Inside each main arm of a spraying drone run four motor wires, 3.5 mm thick, and two signal leads, 2.6 mm thick. They leave through the arm's outer end toward two folding joints, which tug at them each time the arms are folded. This part sits in that end, holds the wires so that no tug reaches the plugs in the hub, and keeps spray out of the tube. The tube's bore is 37 mm. Its end stands against a flat shoulder with a 32 mm hole in the middle, through which the wires go on. The wires have soft silicone insulation that mustn't be cut. 1,200 a year.

Soft insulation calls for a soft grip, so I use a plain disc of EPDM rubber, 3 mm thick, cut from sheet. A hard clamp would need screws and edges in a place that nobody can reach.

The disc is 38 mm across, 1 mm more than the bore, and seals by its own squeeze. The shoulder's hole is 32 mm, so a ring of rubber about 2.5 mm wide rests on metal all round, and an outward tug on the wires ends there. Each hole is 85% of its wire's size: 2.98 mm for the motor wires and 2.21 mm for the signal leads. The rubber then grips and seals every wire without a tie. The holes stand 4 mm to each side of the middle, one motor pair and one signal lead for each joint, with at least 3.4 mm of rubber between neighbours.

The part in CadQuery (millimetres):

```python
"""Wire clamp. Seals the main tube and grips the wires; their pull goes into the shoulder that the tube's end stands against."""

import cadquery as cq

TUBE_WALL = 1.5
MAIN_D = 40
WIRE_D, SIGNAL_D, WIRE_GRIP = 3.5, 2.6, 0.85        # 14 AWG silicone wire, signal lead, and the share of their size that the clamp's holes have
WIRE_CLAMP_D, WIRE_CLAMP_T = MAIN_D - 2 * TUBE_WALL + 1, 3          # rubber disc in the main tube's end
WIRE_HOLE = (4, 3.5)
SIGNAL_HOLE = (4, 9.5)


def corners(x, y):
    return [(x, y), (-x, y), (-x, -y), (x, -y)]


result = (
    cq.Workplane("XY")
    .circle(WIRE_CLAMP_D / 2)
    .extrude(WIRE_CLAMP_T)
    .pushPoints(corners(*WIRE_HOLE))
    .circle(WIRE_GRIP * WIRE_D / 2)
    .cutThruAll()
    .pushPoints([(side * SIGNAL_HOLE[0], SIGNAL_HOLE[1]) for side in (1, -1)])
    .circle(WIRE_GRIP * SIGNAL_D / 2)
    .cutThruAll()
)
```
